- Job: fixed housing of a robot-joint reducer. It holds the ring of pins that the cycloid discs push against, and both main bearings.
- Datum: the mounting face; distances run toward the output.
- Host: 182 mm h7 register at the datum; fourteen M6 bolts on a 169 mm circle, twelve at 30 degree steps from 15 degrees and two more at 120 and 300 degrees, put in from the output end; AS568-163 O-ring at the face. Jacking threads are wanted for removal.
- Pins: 52, each 3.99 × 18.8 mm, on a circle of about 145 mm, centred at 19.5 mm.
- Main bearings: outer rings 151 × 9.5 mm, inner faces at 10 and 29 mm. They also close the pin ends.
- Output seal: 155 × 10 mm, at the front end.
- Length: at most 52 mm.
- Load: 1,323 N m momentary; bearing seats within 0.01 mm of the pin ring's axis.
- 5,000 a year, indoors, greased inside.

One ring must carry pins, bearings and bolts on one axis. I forge it in 42CrMo4 and toughen it, because the pins roll directly in its grooves.

A ridge 19 mm wide with a 145.5 mm bore carries 52 grooves of 4 mm. One broach stroke cuts them all, and the bearing seats are then ground true to them. The ridge's sides are the shoulders for both outer rings, which leaves the pins 0.2 mm of end play.

Only the last 8.5 mm is ground to 182 mm. The rest needs no fit and is turned to 181.6 mm.

The 158 × 2 mm rebate leaves a floor for the O-ring around the rear bearing. Three of the fourteen bolt holes are tapped M8 for jacking, with a push rod ahead of the screw because the thread is only 14 mm deep; their 6.8 mm bores still pass M6 bolts. The thinnest wall outside those threads is 2.3 mm.

The part in CadQuery (millimetres):

```python
"""Case. z runs from the output end toward the input: the front end is at z = 5, the mounting face (the brief's datum) at z = 56."""

from math import cos, hypot, radians, sin
import cadquery as cq

EDGE = 0.5  # lead-in on seats, bores and hole mouths
SMALL_EDGE = 0.3
TAP_DRILL = {3: 2.5, 6: 5.0, 8: 6.8}
PINS, GROOVE_D, GROOVE_CIRCLE = 52, 4, 145
MESH_Z = 36.5  # the plane between the discs
RIDGE_W, RIDGE_BORE = 19, 145.5  # the case's grooved ridge
RIDGE_FRONT, RIDGE_REAR = MESH_Z - RIDGE_W / 2, MESH_Z + RIDGE_W / 2
MAIN_OD = 151
MAIN_HOUSING = MAIN_OD - 0.03
SEAL_OD, SEAL_W, SEAL_EDGE = 155, 10, 0.6
CASE_D, REGISTER_W, CASE_BODY_D = 182, 8.5, 181.6  # the ground h7 register, and the turned rest
CASE_FRONT, CASE_W = 5, 51
CASE_REAR = CASE_FRONT + CASE_W
BOLT_CIRCLE, BOLT_HOLE = 169, 6.6  # ISO 273 medium, for M6
BOLT_ANGLES = range(15, 360, 30)
JACK_ANGLES, EXTRA_ANGLES = BOLT_ANGLES[1::4], (120, 300)
PLAIN_ANGLES = sorted({*BOLT_ANGLES, *EXTRA_ANGLES} - {*JACK_ANGLES})
JACK_M, JACK_DEPTH = 8, 14
ORING_OUT, ORING_DEPTH = 158, 2  # for the host's AS568-163 O-ring, which lies wholly on the case's floor, round the rear bearing


def polar(radius, angle):
    return radius * cos(radians(angle)), radius * sin(radians(angle))


def on_circle(diameter, angles):
    return [polar(diameter / 2, angle) for angle in angles]


def chamfered(corners):
    """Points (r, z) of a half section whose corners are (diameter, z) or (diameter, z, chamfer)."""
    points = []
    for k, (d, z, *edge) in enumerate(corners):
        if not edge:
            points.append((d / 2, z))
            continue
        for other in (corners[k - 1], corners[(k + 1) % len(corners)]):
            dr, dz = (other[0] - d) / 2, other[1] - z
            points.append((d / 2 + edge[0] * dr / hypot(dr, dz), z + edge[0] * dz / hypot(dr, dz)))
    return points


def turned(corners):
    return cq.Workplane("XZ").polyline(chamfered(corners)).close().revolve(360, (0, 0), (0, 1))


def hole_form(steps):
    """The room of a stepped hole along +z, from its (diameter, z) steps."""
    return turned([(0, steps[0][1]), *steps, (0, steps[-1][1])])


def mouth(d, z=0, edge=EDGE):
    return [(d + 2 * edge, z), (d, z + edge)]


def far_mouth(d, z, edge=EDGE):
    return [(d, z - edge), (d + 2 * edge, z)]


def placed(form, points):
    return cq.Workplane("XY").pushPoints(points).eachpoint(lambda loc: form.val().moved(loc))


register_z, seal_end, oring_z = CASE_REAR - REGISTER_W, CASE_FRONT + SEAL_W, CASE_REAR - ORING_DEPTH
pilot, thread_end = TAP_DRILL[JACK_M], CASE_FRONT + JACK_DEPTH
bolt_hole = hole_form([*mouth(BOLT_HOLE, CASE_FRONT), *far_mouth(BOLT_HOLE, CASE_REAR, SMALL_EDGE)])
jack_hole = hole_form([*mouth(JACK_M, CASE_FRONT, 0.1), (JACK_M, thread_end), (pilot, thread_end), *far_mouth(pilot, CASE_REAR, 0.2)])
case = turned([
    (CASE_BODY_D, CASE_FRONT, EDGE), (CASE_BODY_D, register_z - EDGE), (CASE_D, register_z), (CASE_D, CASE_REAR, EDGE),
    (ORING_OUT, CASE_REAR), (ORING_OUT, oring_z), (MAIN_HOUSING, oring_z, SMALL_EDGE), (MAIN_HOUSING, RIDGE_REAR),
    (RIDGE_BORE, RIDGE_REAR), (RIDGE_BORE, RIDGE_FRONT), (MAIN_HOUSING, RIDGE_FRONT),
    (MAIN_HOUSING, seal_end, EDGE), (SEAL_OD, seal_end), (SEAL_OD, CASE_FRONT, SEAL_EDGE),
])
grooves = (
    cq.Workplane("XY")
    .workplane(offset=RIDGE_FRONT)
    .polarArray(GROOVE_CIRCLE / 2, 0, 360, PINS)
    .circle(GROOVE_D / 2)
    .extrude(RIDGE_W)
)

result = (
    case.cut(grooves)
    .cut(placed(bolt_hole, on_circle(BOLT_CIRCLE, PLAIN_ANGLES)))
    .cut(placed(jack_hole, on_circle(BOLT_CIRCLE, JACK_ANGLES)))
)
```
